- Closes the open lower end of a tubular arm that lies beside a patient's hip, under a soft cushion.
- Arm: aluminium tube 25 × 14 mm, wall 1.5, outer corner radius 5, cut square. The cut end is the datum.
- Inside the tube, an M5 screw head of 9.5 mm diameter sits 10 mm from the end, behind a 10 mm access hole. Both must stay free.
- Beyond the end, 4.7 mm is free before the pod's cover.
- No working load; it must not come loose when knocked or wiped.
- Sweat and cleaning cloths; no sharp edge toward the wearer.
- Quantity: 240 a year.

The plug has to look like the end of the tube and stay put. Its head repeats the 25 × 14 mm outline and is 4 mm thick, which leaves 0.7 mm to the cover. A 3 mm radius round the outer face removes the edge that could press on the hip.

The spigot is 21.7 × 10.7 mm, 0.15 mm smaller than the bore on each side, which leaves room for adhesive. It goes 4 mm deep. The access hole begins 5 mm from the end, so hole and screw head stay clear. A 0.6 mm chamfer leads it in.

It carries no load, and 240 a year doesn't pay for a mould. I sinter it in PA12, then fill and paint it.

The part in CadQuery (millimetres):

```python
"""Arm plug."""

import cadquery as cq

SEAM = 0.3
ARM_H, ARM_T, ARM_WALL, ARM_CORNER = 25, 14, 1.5, 5
ARM_PLUG_L = 4

cap = (
    cq.Workplane("XY")
    .box(ARM_H, ARM_T, ARM_PLUG_L, centered=(True, True, False))
    .edges("|Z")
    .fillet(ARM_CORNER)
    .faces(">Z")
    .edges()
    .fillet(ARM_PLUG_L - 1)
)

spigot = (
    cq.Workplane("XY", origin=(0, 0, -ARM_PLUG_L))
    .box(
        ARM_H - 2 * ARM_WALL - SEAM,
        ARM_T - 2 * ARM_WALL - SEAM,
        ARM_PLUG_L,
        centered=(True, True, False),
    )
    .edges("|Z")
    .fillet(ARM_CORNER - ARM_WALL)
    .faces("<Z")
    .edges()
    .chamfer(0.6)
)

result = cap.union(spigot)
```
